- The seal sits between a vacuum cleaner's fan motor and the capsule round it. It supports the motor there and keeps the exhaust behind the fan.
- Datum: the motor's axis, with z = 0 at the fan's front face.
- Fan housing: 130 mm across from z = 4 to its flat rear face at z = 40. The motor's 78 mm body continues behind.
- Capsule bore: tapers from 136 mm at z = 5 to 135 mm at z = 44, then narrows in a shoulder. The capsule is pushed on from behind.
- Motor: 1.4 kg, running at 30,000 rpm or more; its hum should not reach the housing.
- Exhaust air up to about 80 °C.
- 100,000 a year.

The gap between housing and capsule is about 2.7 mm, and one piece has to seal it, centre the motor and soften its vibration. I choose EPDM for the heat, compression moulded as a ring and parted at its bead.

The ring's bore is 129.4 mm, so it stretches slightly onto the 130 mm housing and stays put while the capsule slides over it. Most of the sleeve is about 2 mm thick and clears the capsule. Only a bead at z = 29 to 31 touches it. There the rubber is 3.25 mm thick in a gap of 2.68 mm, a squeeze of about 17%. One narrow bead keeps the pushing force low and passes on less vibration than a full-width sleeve would.

A 2 mm lip turns in over the housing's rear face to a radius of 61 mm. It stops the ring from creeping forward and leaves the motor's air outlet free.

CAD program (CadQuery, mm):

```python
"""Fan seal. Stretched over the fan's housing, it carries the motor in the capsule and shuts the exhaust in behind it."""

import cadquery as cq

FAN_R = 65
FAN_L = 40


def turned(*profile):
    """A profile of (radius, z) revolved about z."""
    return cq.Workplane("XZ").polyline(profile).close().revolve(360, (0, 0, 0), (0, 1, 0))


r, z = FAN_R, FAN_L

result = turned((r - 0.3, z - 16), (r + 1.6, z - 16), (r + 1.8, z - 12.5), (r + 2.95, z - 11), (r + 2.95, z - 9), (r + 1.8, z - 6.5), (r + 1.6, z + 2), (r - 4, z + 2), (r - 4, z), (r - 0.3, z))
```
